Top half of a toy quadcopter's body. Heights in mm from the joint plane; radii from the centre; four arms on the diagonals.
- Lower half: same outline, 0.75 rim. 1.4 mm screws from below: on each arm at radius 51 and at 95.5, 7.5 to either side; between arms at 37.
- Rotors, radius 107.5: bearing tube 5.4 diameter to 16.15, centred; 5.4 collar passes the top.
- Motors, radius 93.3: 8.5 diameter to 19.3, 1 W heat each; must not lift. Hold their carrier down at 6.3, 5.2 inboard of the rotor.
- Guards: 1.4 screw 12.5 outboard of the rotor, post to 5.8; two 1.8 pegs, same radius, ±31°.
- Light ring: 56 outside, 3.6 wide, underside 8.75, four 1.6 pegs toward the arms, lit from below.
- Switch 13 behind centre: top 7.2, travel 0.25.
- Lamp strips, radius 63 to 80: hold down at -3.
- 100,000 a year; lightest wins.

Mass decides the wall: 0.75 mm of polypropylene, injection moulded, with stiffness from the domed shape. A wall this thin spreads at the joint, so a bead laps 1 mm over the lower rim outside and 32 ribs back it from inside.

Each motor stands in a turret with four slots open to the top, through which the rotor above blows air down past the motor to carry off its heat; ribs under the roof stop it 0.2 mm above its tail. Beside it a small dome covers the bearing tube. Three ribs with a lead-in centre the tube as the shell comes down, and a 5.7 mm eye passes the collar. A pin reaches down to hold the carrier.

The ring lies in a groove with four windows for its light. The power button is a tongue cut from the dome, so there is no extra part; its pin stops 0.3 mm above the switch. Screw bosses are cored up toward the skin, so that it doesn't sink.

The part in build123d (millimetres):

```python
"""Upper shell."""

import math
from copy import deepcopy
from functools import cache
from build123d import *

SPAN = 152
REACH = SPAN / math.sqrt(2)
ARMS = (225, 315, 45, 135)
WALL = 0.75  # in PP, since ABS does not fill so thin a wall
FIT = 0.1  # play a side between mouldings
DRAFT = math.tan(math.radians(0.75))
HULL = [
    (6, 41.6, 10.1, 8, 4, 11.5, 4.2),
    (14, 39.6, 9.9, 8, 4.2, 11.3, 4.3),
    (22, 35.8, 9.6, 8.2, 4.6, 10.9, 4.6),
    (30, 29.4, 9, 8.2, 5.2, 10.1, 4.6),
    (36, 22.2, 8.4, 6.6, 4.6, 8.8, 4),
    (42, 15.7, 7.5, 4.8, 3.3, 7.7, 3.4),
    (50, 11, 6.6, 3.7, 2, 7, 3.1),
    (62, 8.8, 6, 3.5, 1.4, 6.5, 3),
    (76, 8.3, 6.2, 3.3, 1.2, 6.5, 3),
    (86, 9.1, 7.6, 2.6, 0.7, 6.5, 3),
    (93, 11.6, 10.3, 2, 0.2, 6.3, 3),
    (100, 15.9, 13.3, 1.7, 0, 5.8, 3),
    (REACH, 17.6, 14.5, 1.7, 0, 5.5, 3),
]
STATIONS = (6, 12.3, 18.9, 25.2, 30.8, 35.7, 40.7, 46.8, 53.5, 60.3, 67.2, 74.1, 81, 87.8, 94.3, 100.5, 107.2, 114)  # evenly spaced along the skin
LEAN = 0.07  # draft of the hull at the seam
SKIRT_T, SKIRT_Z = 0.72, (-1, 0.8)  # the bead on the upper shell's rim laps over the lower shell
LOCATORS, LOCATOR_REACH = (38, 63, 80, 102), 1.9  # x of the ribs that back the lower rim from inside
MODULE = 0.4
PINION_TEETH = 9
GEAR_TEETH = 62
CENTRES = MODULE * (PINION_TEETH + GEAR_TEETH) / 2
MOTOR_X = REACH - CENTRES
MOTOR_L = 20
MOTOR_Z = -0.7
TUBE_R = 2.7
WEB_TOP = 6.3
WEB_PIN_AT = 5.2
MOTOR_STOP_R, MOTOR_STOP_Z, RIB = 3.4, MOTOR_Z + MOTOR_L + 0.2, 0.7
PILOT = 1.1
CLEAR = 1.5
BOSS_R = 1.4
PILOT_DEPTH = 4.7
ROOT_SCREW_X = 51
POD_SCREW = (95.5, 7.5)
WAIST_SCREW_R = 37
CROWN_R, CROWN_Z, CROWN_TOP = 7.5, 10.6, 16.9
GUIDE_Z, GUIDE_LEAD = 14.4, 1  # foot and lead-in of the ribs that centre the holder's tube
TURRET_R, TURRET_TOP, TURRET_BLEND, TURRET_EYE_R = 6.2, 23, 2.5, 1.2
SLOT_W, SLOT_Z, SLOT_R = 2.2, 14, 4.3
BRIDGE_W, BRIDGE_TOP = 7, 15
VENT_X, VENT_SIZE, VENT_FLOOR, VENT_PITCH, VENT_SLOT = 67.5, (21, 6.4), 5.1, 5.4, (4.4, 1.8)
RING_R, RING_W, RING_Z = 28, 3.6, (8.75, 9.9)
RING_PEG_D = 1.6
RING_WINDOW = (9.5, 80.5, 2.4)
SPRUE_HOLE, SPRUE_ANGLE, SPRUE_LAND = 2.5, 235, 8.5  # under the ring
DOME_EDGE, DOME_TOP = 9.8, 10.8
BUTTON_Y, BUTTON_R, BUTTON_GAP, BUTTON_NECK, BUTTON_ROOT_Y, BUTTON_PIN_R = 13, 5.4, 1.3, 4.4, 5, 0.9
STRIP = (17, 5, 0.8)
STRIP_Z = -3.8
LAMP_PINS = ((64, 1.9), (64, -1.9), (75.5, 0))
BOARD_T = 0.8
BOARD_Z = 1.4
BOARD_TOP = BOARD_Z + BOARD_T
SWITCH_H = 5
SWITCH_PLAY = 0.3
GUARD_FIX_R = 12.5
GUARD_PEG_ANGLE = 31
GUARD_PEG_R = 0.9
GUARD_POST_TOP = 5.8  # the guard's screw passes the upper shell and bites in this post of the lower one
BOTTOM = (Align.CENTER, Align.CENTER, Align.MIN)
POD_SCREWS = [(POD_SCREW[0], s * POD_SCREW[1]) for s in (1, -1)]
WAIST_SCREWS = [(WAIST_SCREW_R / math.sqrt(2), s * WAIST_SCREW_R / math.sqrt(2)) for s in (1, -1)]
SHELL_SCREWS = [(ROOT_SCREW_X, 0), *POD_SCREWS, *WAIST_SCREWS]
BOSS_CORED = (5.5, 7.5, 7.5, 6.3, 6.3)  # their pilots run up to the skin, so that it does not sink
RING_MID = RING_R - RING_W / 2
GUARD_POST = (REACH + GUARD_FIX_R, 0)
EYE_R = TUBE_R + FIT
SPRUE_AT = (RING_MID * math.cos(math.radians(SPRUE_ANGLE)), RING_MID * math.sin(math.radians(SPRUE_ANGLE)))


def between(rows, x):
    """The row at x, on smooth curves through the rows that never overshoot them."""
    k = min(max(sum(r[0] <= x for r in rows) - 1, 0), len(rows) - 2)
    step = rows[k + 1][0] - rows[k][0]
    t, out = (x - rows[k][0]) / step, []
    for i in range(1, len(rows[0])):
        rates = [(b[i] - a[i]) / (b[0] - a[0]) for a, b in zip(rows, rows[1:])]
        slopes = [rates[0], *(2 * p * q / (p + q) if p * q > 0 else 0 for p, q in zip(rates, rates[1:])), rates[-1]]
        out.append((1 - t) ** 2 * ((1 + 2 * t) * rows[k][i] + t * step * slopes[k]) + t * t * ((3 - 2 * t) * rows[k + 1][i] + (t - 1) * step * slopes[k + 1]))
    return out


def steps(a, b, count):
    return [a + (b - a) * k / count for k in range(count + 1)]


def polar(r, angle):
    return r * math.cos(math.radians(angle)), r * math.sin(math.radians(angle))


def turned(points, at=(0, 0), rounds=()):
    """A solid of revolution about the upright through at, from (radius, z) points; rounds: (index, radius) of corners."""
    with BuildPart() as solid:
        with BuildSketch(Plane.XZ) as profile:
            with BuildLine():
                Polyline(*points, close=True)
            make_face()
            for k, radius in rounds:
                fillet(profile.vertices().sort_by_distance((*points[k], 0))[0], radius)
        revolve(axis=Axis.Z)
    return solid.part.moved(Location((*at, 0)))


def post(at, r, tip, root):
    """A pin of radius r at the height tip, which widens with draft toward the height root."""
    return turned([(0, tip), (r, tip), (r + DRAFT * abs(root - tip), root), (0, root)], at)


def pilot(at, mouth, floor, d=PILOT):
    """The hole for a screw that cuts its own thread, with a lead-in."""
    lead, r = math.copysign(0.2, floor - mouth), d / 2 + DRAFT * PILOT_DEPTH / 2
    return turned([(0, mouth), (r + 0.2, mouth), (r, mouth + lead), (r - DRAFT * abs(floor - mouth), floor), (0, floor)], at)


def fin(z, root, left, right, front, back):
    """A rib between these bounds at the height z, which widens with draft toward the height root."""
    with BuildPart() as rib:
        with BuildSketch(Plane.XY.offset(z)):
            with Locations((left, front)):
                Rectangle(right - left, back - front, align=Align.MIN)
        extrude(amount=root - z, taper=-0.6)
    return rib.part


def tapered(outline, *levels):
    """A solid through outline(inset) at each (z, inset)."""
    with BuildPart() as solid:
        loft([Pos(0, 0, z) * outline(inset) for z, inset in levels], ruled=True)
    return solid.part


def hull_point(x, turn, side):
    """A point of the skin; turn runs from 0 at one seam over the crown to 180 at the other."""
    half, *rest = between([*HULL, (2 * REACH - HULL[-2][0], *HULL[-2][1:])], x)
    high, full, flank = rest[:3] if side > 0 else (*rest[3:], 0)
    rise = math.sin(math.radians(turn))
    return Vector(x, math.copysign((half - LEAN * high * rise - flank * rise**2) * math.sqrt(1 - max(rise, 0) ** full), 90 - turn), high * rise)


def hull_section(x, side, inset):
    """The section at x of the skin, or of the room that lies inset under it and runs past the seam."""
    points, past = [], 12 * (inset > 0)
    for turn in steps(-past, 180 + past, 24):
        p = hull_point(x, turn, side)
        n = (hull_point(x, turn + 1, side) - hull_point(x, turn - 1, side)).cross(hull_point(x + 2, turn, side) - hull_point(x - 2, turn, side)).normalized()
        p -= Vector(0, n.Y, n.Z) * (inset / (1 - n.X**2))
        points.append((x, p.Y, side * p.Z))
    return Face(Wire([Edge.make_spline(points, parameters=steps(0, 1, 24)), Edge.make_line(points[-1], points[0])]))


@cache
def arm_loft(side, inset):
    """Body and arm as far as the rotor's axis, and the profile of the pod there."""
    with BuildPart() as arm:
        loft([hull_section(x, side, inset) for x in STATIONS])
        split(bisect_by=Plane.YZ.offset(REACH), keep=Keep.BOTTOM)
    return arm.part, arm.faces().sort_by(Axis.X)[-1].split(Plane.XZ)


@cache
def hull(side, inset=0):
    """A quarter of the body with its arm and pod, above (1) or below (-1) the seam."""
    arm, pod = arm_loft(side, inset)
    with BuildPart() as body:
        add(arm)
        revolve(pod, Axis((REACH, 0, 0), (0, 0, 1)), 180)
    return body.part


@cache
def seam_line():
    """The rim of the lower shell on the +y side of an arm."""
    return arm_loft(-1, 0)[0].faces().filter_by(Plane.XY).sort_by(Axis.Z)[-1].edges().filter_by(GeomType.BSPLINE).sort_by(Axis.Y)[-1]


def seam_frame(t):
    """At the share t of the rim's length, with x pointing out of the shell."""
    out = seam_line().tangent_at(t).cross(Vector(0, 0, 1))
    return Plane(seam_line().position_at(t), x_dir=out * math.copysign(1, out.Y), z_dir=(0, 0, 1))


def seam_outline(inset):
    """The plan of an arm and its pod at the seam."""
    *points, _ = sorted((seam_frame(t).from_local_coords((-inset, 0, 0)) for t in steps(0, 1, 40)), key=lambda p: p.X)
    r = max(v.Y for v in seam_line().vertices() if v.X > MOTOR_X) - inset
    with BuildSketch() as outline:
        with BuildLine():
            for s in (1, -1):
                Spline(*((p.X, s * p.Y) for p in points), (REACH, s * r))
            ThreePointArc((REACH, r), (REACH + r, 0), (REACH, -r))
            Line((points[0].X, points[0].Y), (points[0].X, -points[0].Y))
        make_face()
    return outline.sketch


def quarters(arm):
    """The arm cut to a quarter and set all round."""
    with BuildPart() as quarter:
        add(arm)
        for way in (1, -1):
            split(bisect_by=Plane((0, 0, 0), z_dir=(1, way, 0)))
    return [deepcopy(quarter.part).rotate(Axis.Z, a) for a in ARMS]


def crown(inset):
    """The dome on a pod from which the rotor shaft rises."""
    with BuildPart() as dome:
        with Locations((REACH, 0, CROWN_Z)):
            Sphere(CROWN_R - inset, rotation=(0, 0, 180))
        split(bisect_by=Plane.XY.offset(CROWN_TOP - inset), keep=Keep.BOTTOM)
        split(bisect_by=Plane.XY.offset(CROWN_Z - 2))
    return dome.part


def turret(inset):
    r, top = TURRET_R - inset, TURRET_TOP - inset
    return turned([(0, 2 - inset), (r + 0.3, 2 - inset), (r, top), (0, top)], (MOTOR_X, 0), [(2, 2.2 - inset)])


def bridge(inset):
    """The fairing between crown and turret."""
    with BuildPart() as web:
        with BuildSketch(Plane.YZ.offset(MOTOR_X)) as section:
            with Locations((0, BRIDGE_TOP - inset)):
                Trapezoid(BRIDGE_W - 2 * inset, 9, 84, align=(Align.CENTER, Align.MAX))
            fillet(section.vertices().group_by(Axis.Y)[-1], 2 - inset)
        extrude(amount=CENTRES)
    return web.part


def motor_stop():
    """One of the ribs under the turret's roof that keep the motor from lifting out of mesh."""
    with BuildPart() as rib:
        with BuildSketch(Plane.XY.offset(MOTOR_STOP_Z)):
            with Locations((MOTOR_STOP_R, 0)):
                Rectangle(TURRET_R - WALL / 2 - MOTOR_STOP_R, RIB, align=(Align.MIN, Align.CENTER))
        extrude(amount=TURRET_TOP - MOTOR_STOP_Z, taper=-1)
    return rib.part


def tube_guide():
    """One of three ribs under a crown that lead the holder's tube in and centre it."""
    with BuildPart() as rib:
        with BuildSketch(Plane.XZ):
            Polygon((EYE_R, CROWN_TOP), (EYE_R, GUIDE_Z), (EYE_R + GUIDE_LEAD, GUIDE_Z - GUIDE_LEAD), (CROWN_R - WALL, GUIDE_Z - GUIDE_LEAD), (CROWN_R - WALL, CROWN_TOP), align=None)
        extrude(amount=RIB / 2, both=True)
    return rib.part


def skirt():
    """The bead round the rim, before it is hollowed."""
    (low, high), out = SKIRT_Z, FIT + SKIRT_T
    return tapered(seam_outline, (low, -out - 0.03), (high - 0.4, -out), (high, 0.4 - out))


def locators():
    """Ribs on the wall, and their toes, which reach inside the lower shell's rim and make a groove of the skirt."""
    frames = [min((seam_frame(t) for t in steps(0, 1, 120)), key=lambda f: abs(f.origin.X - x)) for x in LOCATORS]
    rib = fin(-2, CROWN_Z, -LOCATOR_REACH, 0, -RIB / 2, RIB / 2)
    with BuildPart() as toe:
        with BuildSketch(Plane.XZ):
            Polygon((-LOCATOR_REACH, 0.3), (-LOCATOR_REACH, SKIRT_Z[0]), (RIB - LOCATOR_REACH, SKIRT_Z[0]), (-WALL - FIT, 0), (-WALL - FIT, 0.3), align=None)
        extrude(amount=RIB / 2, both=True)
    return [[side for f in frames for side in (f * shape, (f * shape).mirror(Plane.XZ))] for shape in (rib, toe.part)]


def vent_panel(grow):
    """The sunk panel on an arm, or with grow the pad that lies behind it."""
    with BuildPart() as panel:
        with BuildSketch(Plane.XY.offset(VENT_FLOOR - grow)):
            with Locations((VENT_X, 0)):
                RectangleRounded(VENT_SIZE[0] + 2 * grow, VENT_SIZE[1] + 2 * grow, 2.4 + grow)
        extrude(amount=3, taper=-8)
    return panel.part


def guard_holes():
    """In the pod's slope: the way for the guard's screw, and the holes for its pegs."""
    pegs = [polar(GUARD_FIX_R, s * GUARD_PEG_ANGLE) for s in (1, -1)]
    return [post(GUARD_POST, CLEAR / 2, 1, CROWN_Z + 1), *(post((REACH + x, y), GUARD_PEG_R + FIT, 1, CROWN_Z + 1) for x, y in pegs)]


def ring_trough(grow):
    """The groove that the ring lies in, or with grow its walls."""
    inner, outer, floor = RING_R - RING_W - FIT - grow, RING_R + FIT + grow, RING_Z[0] - grow
    top = RING_Z[0] + 0.2 if grow else DOME_TOP + 1
    return turned([(inner, floor), (outer, floor), (outer, top), (inner, top)])


def dome(inset, floor):
    """The shallow dome inside the ring, solid down to floor."""
    r = RING_R - RING_W - FIT
    edge = (r - inset, DOME_EDGE - inset * 0.92)
    with BuildPart() as cap:
        with BuildSketch(Plane.XZ):
            with BuildLine():
                Polyline((0, DOME_TOP - inset), (0, floor), (edge[0], floor), edge)
                TangentArc((0, DOME_TOP - inset), edge, tangent=(1, 0))
            make_face()
        revolve(axis=Axis.Z)
    return cap.part


@cache
def make_upper_shell():
    ribs, toes = locators()
    with BuildPart() as room:
        add([hull(1, WALL), crown(WALL), turret(WALL), bridge(WALL)])
        add([vent_panel(WALL), *(Pos(MOTOR_X, 0) * Rot(0, 0, a) * motor_stop() for a in ARMS)], mode=Mode.SUBTRACT)
        add([post(at, BOSS_R, -2, CROWN_Z + 2) for at in SHELL_SCREWS], mode=Mode.SUBTRACT)
        add([post(GUARD_POST, BOSS_R + 0.1, GUARD_POST_TOP, CROWN_Z + 2), *ribs, *(Pos(REACH, 0) * Rot(0, 0, a) * tube_guide() for a in (0, 120, 240))], mode=Mode.SUBTRACT)
        add(post((REACH - WEB_PIN_AT, 0), 0.7, WEB_TOP, CROWN_TOP), mode=Mode.SUBTRACT)  # it holds the motor holder down
    with BuildPart() as arm:
        add(hull(1))
        add(turret(0))
        fillet(arm.edges(Select.LAST).filter_by(GeomType.BSPLINE), TURRET_BLEND)
        add([crown(0), bridge(0), skirt()])
        add(tapered(seam_outline, (SKIRT_Z[0], -FIT - 0.03), (0, -FIT)), mode=Mode.SUBTRACT)
        add([room.part, vent_panel(0)], mode=Mode.SUBTRACT)
        add(toes)
        add([post(at, 0.7, STRIP_Z + STRIP[2], VENT_FLOOR - WALL / 2) for at in LAMP_PINS])  # they hold the lamp down
        add([*(pilot(at, 0, depth) for at, depth in zip(SHELL_SCREWS, BOSS_CORED)), *guard_holes()], mode=Mode.SUBTRACT)
        with BuildSketch(Plane.XY.offset(VENT_FLOOR)):
            with Locations((VENT_X - 0.8, 0)), GridLocations(VENT_PITCH, 0, 3, 1):
                SlotOverall(*VENT_SLOT, rotation=90)
        extrude(amount=2 * WALL, both=True, mode=Mode.SUBTRACT)
        with BuildSketch(Plane.XY.offset(CROWN_TOP)):  # the eye passes over the collar
            with Locations((REACH, 0)):
                Circle(EYE_R + 0.05)
        extrude(amount=-WALL, mode=Mode.SUBTRACT)
        with Locations((MOTOR_X, 0, TURRET_TOP)):
            Hole(TURRET_EYE_R, 2 * WALL)
        for a in (90, 180, 270, 0):  # cooling slots, open to the top
            foot = SLOT_Z if a else BRIDGE_TOP + 2
            with BuildSketch(Plane((MOTOR_X, 0, 0), x_dir=(*polar(1, a + 90), 0), z_dir=(*polar(1, a), 0)).offset(SLOT_R)) as slot:
                with Locations((0, TURRET_TOP + 1)):
                    Trapezoid(SLOT_W + 0.3, TURRET_TOP + 1 - foot, 88.5, rotation=180, align=(Align.CENTER, Align.MIN))
                fillet(slot.vertices().group_by(Axis.Y)[0], 0.8)
            extrude(amount=TURRET_R + 0.5 - SLOT_R, mode=Mode.SUBTRACT)
        with Locations((0, 0, RING_Z[0] - WALL / 2)):
            Cylinder(RING_R + FIT, 4, align=BOTTOM, rotation=(0, 0, 180), mode=Mode.SUBTRACT)
    with BuildPart() as middle:
        add([ring_trough(WALL), dome(0, RING_Z[0] - WALL)])
        add([ring_trough(0), dome(WALL, RING_Z[0] - 2 * WALL)], mode=Mode.SUBTRACT)
        with BuildSketch(Plane.XY.offset(RING_Z[0])):  # holes for the ring's pegs and windows for its light
            with PolarLocations(RING_MID, 4, ARMS[0]):
                Circle(RING_PEG_D / 2 + FIT)
            with Locations(SPRUE_AT):  # where the sprue is drilled out
                Circle(SPRUE_HOLE / 2)
            for a in ARMS:
                SlotArc(Edge.make_circle(RING_MID, start_angle=a + RING_WINDOW[0] + SPRUE_LAND * (a == ARMS[0]), end_angle=a + RING_WINDOW[1]), RING_WINDOW[2])
        extrude(amount=-2 * WALL, mode=Mode.SUBTRACT)
        with BuildSketch(Plane.XY.offset(RING_Z[0])):  # the power button is a tongue of the dome
            with Locations((0, BUTTON_Y)):
                Circle(BUTTON_R + BUTTON_GAP)
                Rectangle(BUTTON_NECK + 2 * BUTTON_GAP, BUTTON_Y - BUTTON_ROOT_Y, align=(Align.CENTER, Align.MAX))
                Circle(BUTTON_R, mode=Mode.SUBTRACT)
                Rectangle(BUTTON_NECK, BUTTON_Y, align=(Align.CENTER, Align.MAX), mode=Mode.SUBTRACT)
        extrude(amount=3, mode=Mode.SUBTRACT)
        add(post((0, BUTTON_Y), BUTTON_PIN_R, BOARD_TOP + SWITCH_H + SWITCH_PLAY, DOME_TOP - WALL))
    with BuildPart() as shell:
        add([*quarters(arm.part), middle.part])
    return shell.part


result = make_upper_shell()
```
